Twelve powder bottles stand upside down on a turntable, each in a housing like this: 360 a year. Heights are from the table's top, on the doser's axis.
- Bottle with GL45 neck (DIN 168), 1 kg of powder, screwed in by hand
- Table 6 thick, with a slot 40.2 wide, open at the rim and ending in radius 22.1; the doser slides out with its bottle and must not turn
- Held by a captive M4 thumb screw into the table at radius 42, -60 degrees from the slot's way out (clockwise from above)
- A feed screw, 18 across, turns inside; its 45-degree plug shuts on a 12 mm throat at -23
- A gate of bore 24 turns on the lower end and slides up to -7.5
- A spring, 36 across, presses down from -7 with 21 N
- Next doser 119 away
- Dry powders, rinsed by hand

The gate turns directly on the housing, so the material should be its own bearing. At so light a load acetal is, even against an acetal gate, and it turns cleanly. At 360 a year a mould with an unscrewing core would not pay.

The lower end is 23.8 across and runs in the gate's bore of 24. Above it a shoulder at -7 takes the spring. A neck of 44 with two flats 40 apart slides into the slot and cannot turn, and a flange 96 across and 10 thick stands on the table. That leaves 23 to the next doser.

The flange is threaded M4 for the captive screw, with a wider pocket 7 deep below, where the freed thread lies.

On top, a collar of 58 holds the GL45 thread. The bottle's rim seats at 18. From there a cone leads powder into a barrel of 18.5, which leaves 0.25 round the feed screw, and on to the sharp edge of the throat.

The part in build123d (millimetres):

```python
"""Doser housing. z = 0 lies 40 below the table's top, and +x points out of the slot, to the table's rim."""

import math
from functools import cache
from build123d import *

UP = (0, 0, 1)
RIGHT = (1, 0, 0)
REAR = (0, 1, 0)
CUT = Mode.SUBTRACT
CLEAR = {3: 3.4, 4: 4.5, 5: 5.5, 6: 6.6}


def polar(r, angle, about=(0, 0)):
    return (about[0] + r * math.cos(math.radians(angle)), about[1] + r * math.sin(math.radians(angle)))


TABLE_THICK = 6
SEAT_D = 44
SEAT_FLATS = 40
DOSER_SEAT = 34
NECK_SEAT = 58
THUMB, THUMB_ROOM = polar(42, -60), 7  # a captive screw on top of the flange; undone, its thread lies in that room
GL45_MAJOR, GL45_MINOR, GL45_PITCH, GL45_ROOT = 45.4, 42.7, 4, 1.3  # DIN 168-1, the female thread; its round root is cut flat
SPRING_SEAT = 33


def seat(at, way, turn=0):
    """A place whose z points the given way; its x points right if that way is upright, else up."""
    return Location(Plane(at, x_dir=UP if abs(way[2]) < 0.5 else RIGHT, z_dir=way)) * Rot(0, 0, turn)


def span(size, middle=0):
    return (middle - size / 2, middle + size / 2)


def corners(points):
    """The edges (start, middle of an arc or None, end) of a closed outline. A third value rounds that corner or, if negative, chamfers it."""
    ends = []
    for before, here, after in zip(points[-1:] + points[:-1], points, points[1:] + points[:1]):
        p, size = Vector(here[:2]), here[2] if len(here) > 2 else 0
        a, b = (Vector(before[:2]) - p).normalized(), (Vector(after[:2]) - p).normalized()
        half = math.radians(a.get_angle(b)) / 2
        back = size / math.tan(half) if size > 0 else -size
        ends.append((p + a * back, p + (a + b).normalized() * (size / math.sin(half) - size) if size > 0 else None, p + b * back))
    edges = [edge for corner, following in zip(ends, ends[1:] + ends[:1]) for edge in (corner, (corner[2], None, following[0]))]
    return [edge for edge in edges if (edge[0] - edge[2]).length > 1e-4]


def outline(points, plane=Plane.XY):
    return plane * Face(Wire([Edge.make_line(a, b) if m is None else Edge.make_three_point_arc(a, m, b) for a, m, b in corners(points)]))


def block(xs, ys, zs, mode=Mode.ADD, r=0, along="z"):
    """A box between two values on each axis, with the edges along one axis rounded."""
    (x0, x1), (y0, y1), (z0, z1) = sorted(xs), sorted(ys), sorted(zs)
    plane, (u0, u1), (v0, v1), way, length = {
        "z": (Plane.XY.offset(z0), (x0, x1), (y0, y1), UP, z1 - z0),
        "y": (Plane.XZ.offset(-y0), (x0, x1), (z0, z1), REAR, y1 - y0),
        "x": (Plane.YZ.offset(x0), (y0, y1), (z0, z1), RIGHT, x1 - x0),
    }[along]
    extrude(outline([(u0, v0, r), (u1, v0, r), (u1, v1, r), (u0, v1, r)], plane), length, dir=way, mode=mode)


def rods(d, points, way, length, mode=Mode.ADD):
    with Locations(*[seat(p, way) for p in points]):
        Cylinder(d / 2, length, align=(Align.CENTER, Align.CENTER, Align.MIN), mode=mode)


def holes(d, points, way, depth):
    rods(d, points, way, depth, CUT)


def turned(profile, mode=Mode.ADD):
    """A profile of (radius, z) points, revolved about z."""
    revolve(outline(profile, Plane.XZ), Axis.Z, mode=mode)


BARREL_D, BARREL_END, THROAT_D, THROAT_Z = 18.5, 18.95, 12, 17  # drilled; the plug shuts on the upper edge of the throat, and below it the powder falls free
DOSER_FLANGE, DOSER_ENDS = (DOSER_SEAT + TABLE_THICK, DOSER_SEAT + TABLE_THICK + 10), (11, NECK_SEAT + 22)
DOSER_HOUSING = [  # bearing of the gate, spring seat, flange, GL45 socket and its relief, hopper cone, barrel, throat
    (THROAT_D / 2, DOSER_ENDS[0]), (11.9, DOSER_ENDS[0], -0.5), (11.9, SPRING_SEAT), (SEAT_D / 2, SPRING_SEAT, -0.5), (SEAT_D / 2, DOSER_FLANGE[0]),
    (48, DOSER_FLANGE[0], -0.5), (48, DOSER_FLANGE[1], -0.5), (29, DOSER_FLANGE[1]), (29, DOSER_ENDS[1], -0.5), (GL45_MINOR / 2, DOSER_ENDS[1]), (GL45_MINOR / 2, NECK_SEAT + 8),
    (23, NECK_SEAT + 8), (23, NECK_SEAT), (17, NECK_SEAT), (BARREL_D / 2, NECK_SEAT - 12), (BARREL_D / 2, BARREL_END), (THROAT_D / 2, THROAT_Z),
]
GL45_START = NECK_SEAT + 6  # where the groove crosses +x


def gl45_turn(major, crest):
    """One turn of a ridge with flanks of 60 degrees, that starts on +x at z = 0."""
    depth = 1.8
    foot = crest / 2 + depth * math.tan(math.radians(30))
    section = outline([(major / 2 - depth, -foot), (major / 2, -crest / 2), (major / 2, crest / 2), (major / 2 - depth, foot)], Plane.XZ)
    return Solid.sweep(section, Wire(Edge.make_helix(GL45_PITCH, GL45_PITCH, major / 2)), is_frenet=True)


@cache
def make_doser_housing():
    with BuildPart() as p:
        turned(DOSER_HOUSING)
        for z in range(GL45_START, DOSER_ENDS[1] + 1, GL45_PITCH):
            add(Pos(0, 0, z) * gl45_turn(GL45_MAJOR, GL45_ROOT), mode=CUT)
        for hand in (1, -1):
            block(span(SEAT_D), (hand * SEAT_FLATS / 2, hand * SEAT_D), (SPRING_SEAT, DOSER_FLANGE[0]), CUT)
        holes(CLEAR[4], [(*THUMB, DOSER_FLANGE[0])], UP, THUMB_ROOM)
        holes(4, [(*THUMB, DOSER_FLANGE[0])], UP, DOSER_FLANGE[1] - DOSER_FLANGE[0])  # this thread keeps the screw captive
    return p.part


result = make_doser_housing()
```
